A robot vacuum's dust bin works under suction, and air that leaks in under its lid is lost at the floor. Make the seal between the two.
- Bin rim: flat, 109.2 x 82.2 mm outside with corners of 11.6 mm. The opening is 102 x 75 mm with corners of 8 mm.
- Lid: flat, with the same outline as the rim, held 1.4 mm above it by two latches at the middle of the long sides.
- At each latch the lid has a slot about 10 mm long, which comes 1.1 mm in from the edge.
- The latches can hold about 6 N of push from the seal in all.
- It stays on the lid when the bin is emptied, and gets wiped or rinsed.
- 50,000 a year.

With 6 N to spread over a rim some 350 mm long, the seal has to be very soft. A flat ring of semi-closed EPDM sponge does it, die-cut from sheet with adhesive on one side so that it stays on the lid. Its mostly closed cells take up little water when it is rinsed.

At 2 mm thick it is squeezed by 30% in the 1.4 mm gap. That leaves room for a lid that bows a little between its latches. The web is 3.2 mm wide, about 1,130 mm² in all. A foam that needs 5 kPa at this squeeze pushes with 5.6 N, just within what the latches allow.

The outer edge follows the lid, so it is easy to place. The inner edge stays 0.4 mm back from the bin's opening, so no foam hangs into the dust. At the latch slots about 2 mm of the web still seals.

CAD program (CadQuery, mm):

```python
"""Lid gasket."""

import cadquery as cq

THIN = 1.6
BIN = (106, 79)
BIN_ROUND = 10
GASKET_WEB = 3.2
LID_GASKET_T = 2


def die_cut(size, thickness, corner, hole=None, hole_corner=3):
    sheet = cq.Workplane("XY").rect(*size).extrude(thickness).edges("|Z").fillet(corner)
    if hole:
        opening = cq.Workplane("XY").rect(*hole).extrude(thickness).edges("|Z").fillet(hole_corner)
        sheet = sheet.cut(opening)
    return sheet


hole = (BIN[0] - 2 * THIN, BIN[1] - 2 * THIN)
corner = BIN_ROUND - THIN
thickness = LID_GASKET_T

result = die_cut((hole[0] + 2 * GASKET_WEB, hole[1] + 2 * GASKET_WEB), thickness, corner + GASKET_WEB, hole, corner)
```
